A bought zoom camera needs a weatherproof shell on a robot's arm. The camera is 36 mm wide, 42 mm high and 62 mm long; its lens, 26 mm across and a further 8 mm long, looks out 28 mm above its base, and the base has M3 threads on the middle line, 12 and 30 mm from its rear. A lid closes each end with an 8 mm deep spigot that has two M3 threads in its underside, halfway along it and 38 mm apart. Leads need 5 mm behind the camera. The shell is bolted down on a shelf, and on one side screw heads stand 25.5 mm from the lens's axis. Quantity: 100 a year.

A shell with two open ends is a piece of tube, so I saw it from rectangular 6061 tube of 60 x 50 mm with 2 mm walls. Milling it from a block would waste most of the metal. The inside is 56 mm high, twice the lens's 28 mm, so the lens looks through the middle of the front lid. The width of 50 mm passes the screw heads by 0.5 mm.

The length adds up from the contents: two spigots of 8 mm, 5 mm for leads, the 62 mm camera and 1 mm of play make 84 mm. All six holes are in the underside, where rain does not stand. Four fix the lids. The other two let the shelf's screws pass through the wall into the camera, so it needs no mount of its own.

CAD program (build123d, mm):

```python
"""Zoom case. z runs forward from its rear end along the lens's axis, y up."""

import math
from build123d import *

CLEAR = {2: 2.4, 2.5: 2.9, 3: 3.4, 4: 4.5, 5: 5.5, 6: 6.6, 8: 9}  # ISO 273, medium
ZOOM_W, ZOOM_H, ZOOM_L, ZOOM_WALL, ZOOM_R, ZOOM_BEHIND = 50, 60, 84, 2, 2.5, 13
ZOOM_SCREWS = (12, 30)
LID_SPIGOT = 8
CUT = Mode.SUBTRACT


def face_of(edges):
    face = Face(Wire(edges))
    return face if face.normal_at().Z > 0 else -face


def outline(*corners, bevel=False):
    """A closed sketch through corners (x, y) or (x, y, radius); with bevel the third size is a chamfer."""
    points, bends = [Vector(c[:2]) for c in corners], []
    for k, corner in enumerate(corners):
        here, size = points[k], corner[2] if len(corner) > 2 else 0
        back, on = (points[k - 1] - here).normalized(), (points[(k + 1) % len(points)] - here).normalized()
        half = math.radians(back.get_angle(on)) / 2
        run = size if bevel else size / math.tan(half)
        crown = here + (back + on).normalized() * (size / math.sin(half) - size) if size and not bevel else None
        bends.append((here + back * run, crown, here + on * run))
    edges = []
    for (start, crown, end), following in zip(bends, bends[1:] + bends[:1]):
        if (end - start).length > 1e-6:
            edges.append(Edge.make_line(start, end) if crown is None else Edge.make_three_point_arc(start, crown, end))
        if (following[0] - end).length > 1e-6:
            edges.append(Edge.make_line(end, following[0]))
    return face_of(edges)


def rectangle(x0, x1, y0, y1, r=0):
    return outline((x0, y0, r), (x1, y0, r), (x1, y1, r), (x0, y1, r))


def half_section(*corners):
    """Half the section of a turned piece, through corners (diameter, z) or (diameter, z, chamfer)."""
    return Plane.XZ * outline(*[(c[0] / 2, *c[1:]) for c in corners], bevel=True)


def on_face(face, level, spots=((0, 0),)):
    """Places on the face that looks along "+x" ... "-z" and lies at level, z outward; spots give the other two coordinates in the order x, y, z."""
    axis = "xyz".index(face[1])
    normal = [(1 if face[0] == "+" else -1) * (k == axis) for k in range(3)]
    return [Plane((*spot[:axis], level, *spot[axis:]), (0, 1, 0) if axis == 0 else (1, 0, 0), normal).location for spot in spots]


def bore(places, *steps):
    """A stepped hole at each place, through (diameter, depth) from the mouth down."""
    tool = Solid.revolve(half_section((0, 0), *[(d, -depth) for d, depth in steps], (0, -steps[-1][1])), 360, Axis.Z)
    with Locations(*places):
        add(tool, mode=CUT)


def drilled(places, d, depth):
    bore(places, (d, 0), (d, depth))


def clearance(places, size, depth):
    drilled(places, CLEAR[size], depth)


def zoom_sketch(inset=0):
    return rectangle(inset - ZOOM_W / 2, ZOOM_W / 2 - inset, inset - ZOOM_H / 2, ZOOM_H / 2 - inset, max(ZOOM_R - inset, 0.5))


def zoom_lid_screws(z):
    """Two screws from below hold each end of the camera's case."""
    return [(x, z) for x in (-19, 19)]


with BuildPart() as case:
    extrude(zoom_sketch() - zoom_sketch(ZOOM_WALL), ZOOM_L, dir=(0, 0, 1))
    ends = zoom_lid_screws(LID_SPIGOT / 2) + zoom_lid_screws(ZOOM_L - LID_SPIGOT / 2)
    clearance(on_face("-y", -ZOOM_H / 2, ends + [(0, ZOOM_BEHIND + z) for z in ZOOM_SCREWS]), 3, ZOOM_WALL)

result = case.part
```
